- Carries the rings of a finger guard over a fan's outlet, from the frame's corner to the middle. Two of these face each other across the axis; a shorter pair crosses them at 90° and stops 6.5 mm from the axis.
- Datum: the fan's axis and outlet face; heights run outward.
- Fixing: one M6 screw with a 10.5 mm head, 120.2 mm from the axis, on the flat outlet face. The outlet's mouth has a radius of 106 mm.
- Rings: ten, of 1.8 mm wire, mean radii 18.5 to 94.1 mm in steps of 8.4, centred at height 4.6. They are welded to the arm's underside.
- Load: a quarter of a 10 N push at the middle. Turning screw heads lie 3.8 mm below the datum.
- No gap for a 12 mm finger.
- Quantity: 40,000 a year.

One wire bent into a hairpin gives two legs for the rings and an eye for the screw, with no extra piece. The legs are 8.6 mm apart, centre to centre. In 2.3 mm wire that leaves 6.3 mm between them, which stops a finger and lets the M6 screw through the loop.

The eye lies flat on the frame. Between 113.5 and 105 mm from the axis the legs rise by 5.5 mm, so that their undersides meet the tops of the rings, and they end 0.5 mm from the axis. The bends have a 3.5 mm radius.

Each leg takes 1.25 N at about 115 mm. As a plain cantilever that is 120 MPa and 2.2 mm of sag, against 7.5 mm between the rings and the turning screws. Wire of 1.8 mm would sag 6 mm. Low-carbon steel bends cold and takes resistance welds; the guard is plated after welding.

The model, in FreeCAD:

```python
"""Long guard arm. A hairpin of wire, cranked down to the eye that takes its screw.

x runs outward from the fan's axis. z = 0 is the centre of the eye's wire, 1.15 mm above the outlet face.
"""

import math
import FreeCAD as App
import Part
from FreeCAD import Vector

FAN_PITCH = 170
ARM_WIRE, ARM_SPAN, ARM_BEND_R = 2.3, 8.6, 3.5
ARM_RISE, ARM_KNEE, ARM_FOOT = 5.5, 105, 113.5
EYE_R = FAN_PITCH / math.sqrt(2)
LONG_FROM = 0.5
start = LONG_FROM

y = ARM_SPAN / 2

# Both bends turn by the same angle, the knee down and the foot back to level
turn = math.atan2(ARM_RISE, ARM_FOOT - ARM_KNEE)
setback = ARM_BEND_R * math.tan(turn / 2)
inset = ARM_BEND_R * (1 / math.cos(turn / 2) - 1)
level = Vector(setback, 0, 0)
slope = Vector(math.cos(turn), 0, -math.sin(turn)) * setback
inward = Vector(math.sin(turn / 2), 0, math.cos(turn / 2)) * inset

knee = Vector(ARM_KNEE, 0, ARM_RISE)
foot = Vector(ARM_FOOT, 0, 0)
leg = [
    Vector(start, 0, ARM_RISE),
    knee - level, knee - inward, knee + slope,
    foot - slope, foot + inward, foot + level,
    Vector(EYE_R, 0, 0),
]


def leg_edges(points, side):
    """Line, bend, line, bend, line through the eight points, moved to y = side."""
    p = [point + Vector(0, side, 0) for point in points]
    return [
        Part.LineSegment(p[0], p[1]).toShape(),
        Part.Arc(p[1], p[2], p[3]).toShape(),
        Part.LineSegment(p[3], p[4]).toShape(),
        Part.Arc(p[4], p[5], p[6]).toShape(),
        Part.LineSegment(p[6], p[7]).toShape(),
    ]


eye = Part.Arc(Vector(EYE_R, -y, 0), Vector(EYE_R + y, 0, 0), Vector(EYE_R, y, 0)).toShape()
path = Part.Wire(leg_edges(leg, -y) + [eye] + leg_edges(leg[::-1], y))

section = Part.Circle(Vector(start, -y, ARM_RISE), Vector(1, 0, 0), ARM_WIRE / 2)
arm = path.makePipeShell([Part.Wire(section.toShape())], True, False)

result = arm
Part.show(result)
```
